300 W at 2.45 GHz goes from a coaxial jack into a cavity through this tee, whose side branch is tuned by a sliding short.

Datum, mm: the cavity's side face is Z0, the line's axis X0 Y0, Y up. The cavity has a 14 hole on the axis and M4 threads at (±17,±12). The inner conductor is a 6 rod ending at Z38, centred at Z0 by an insulator 15.9 across and 3.9 thick. A second 6 rod rises from it at Z26. The short round that rod is 6 thick with an M15x1 thread. Its face must travel from Y12 to Y38, with a 4 thick lock ring above. The jack's flange is 25.4 square, with M3 screws at (±9.15,±9.15), and seats at Z39. A switch beside it needs M3 at (-11.1,30.35) and (11.1,40.65). A generator lies below Y-19.5, a detector beyond X25, the cover above Y59.5. 150 a year.

The tee has to keep 50 ohm and stay tight to microwaves, so it is one solid block, 44 x 65 x 39 mm, with the line bored in it. Bores of 14 mm round the 6 mm rods give 60 ln(14/6) = 51 ohm. 6061 mills quickly, and silver plating carries the current, which runs mostly in the outer 1.3 µm.

The branch bore is also the core of the M15 x 1 thread, so the short needs no separate sleeve. The thread starts at the top, Y48, which is just 38 + 6 + 4: at the longest setting the lock ring is still fully in. It ends at Y10, 2 mm past the shortest setting.

A 16 mm counterbore, 4 mm deep, traps the insulator against the cavity. The four M4 screws pass right through from the jack side, outside its flange. Below the line the block ends at Y-17, 2.5 mm above the generator. All holes come from three sides.

The model, in build123d:

```python
"""Tuner body. A coaxial tee: the line runs along z from the cavity to the jack, the stub along y."""

from build123d import *

PORT = 9.728
SHORT_THREAD = 15
CORE = {3: 2.5, 4: 3.3, 6: 5, PORT: 8.8}
CLEAR = {3: 3.4, 4: 4.5, 6: 6.6}
TAP_DEPTH = {3: 8, 4: 10, 6: 10, PORT: 10}
DRILL_DEPTH = {3: 10, 4: 12.5, 6: 13.5, PORT: 13}
TUNER_W, TUNER_L, TUNER_DROP, TUNER_TOP, TEE_Z = 44, 39, 17, 48, 26
COAX_BORE = 14
SIDE_ROW = 12
TUNER_SCREWS = [(x, y) for x in (-17, 17) for y in (-SIDE_ROW, SIDE_ROW)]
SPACER_D = 16
SPACER_T = 4
SHORT_LEAST = 12
SHORT_TAP = TUNER_TOP - SHORT_LEAST + 2
JACK_SCREWS = [(x, y) for x in (-9.15, 9.15) for y in (-9.15, 9.15)]  # four-hole N flange
SWITCH_Y = 35.5
SWITCH_HOLES = [(-11.1, -5.15), (11.1, 5.15)]  # miniature microswitch, DIN 41635 form A
SWITCH_SCREWS = [(x, SWITCH_Y + y) for x, y in SWITCH_HOLES]
BASE = (Align.CENTER, Align.CENTER, Align.MIN)


def rod(d, start, end, mode=Mode.ADD):
    """A cylinder along z."""
    with Locations((0, 0, start)):
        Cylinder(d / 2, end - start, align=BASE, mode=mode)


def bore(d, start, end):
    rod(d, start, end, Mode.SUBTRACT)


def holes(face, places, d, depth=None):
    with Locations(face), Locations(*places):
        Hole(d / 2, depth)


def tapped(face, places, size):
    holes(face, places, size, TAP_DEPTH[size])
    holes(face, places, CORE[size], DRILL_DEPTH[size])


top = Plane((0, TUNER_TOP, TEE_Z), x_dir=(1, 0, 0), z_dir=(0, 1, 0))
with BuildPart() as body:
    with Locations((0, -TUNER_DROP)):
        Box(TUNER_W, TUNER_DROP + TUNER_TOP, TUNER_L, align=(Align.CENTER, Align.MIN, Align.MIN))
    Hole(COAX_BORE / 2)
    bore(SPACER_D, 0, SPACER_T)
    holes(top, [(0, 0)], COAX_BORE, TUNER_TOP)
    holes(top, [(0, 0)], SHORT_THREAD, SHORT_TAP)
    holes(Plane.XY, TUNER_SCREWS, CLEAR[4])
    tapped(Plane.XY.offset(TUNER_L), JACK_SCREWS + SWITCH_SCREWS, 3)

result = body.part
```
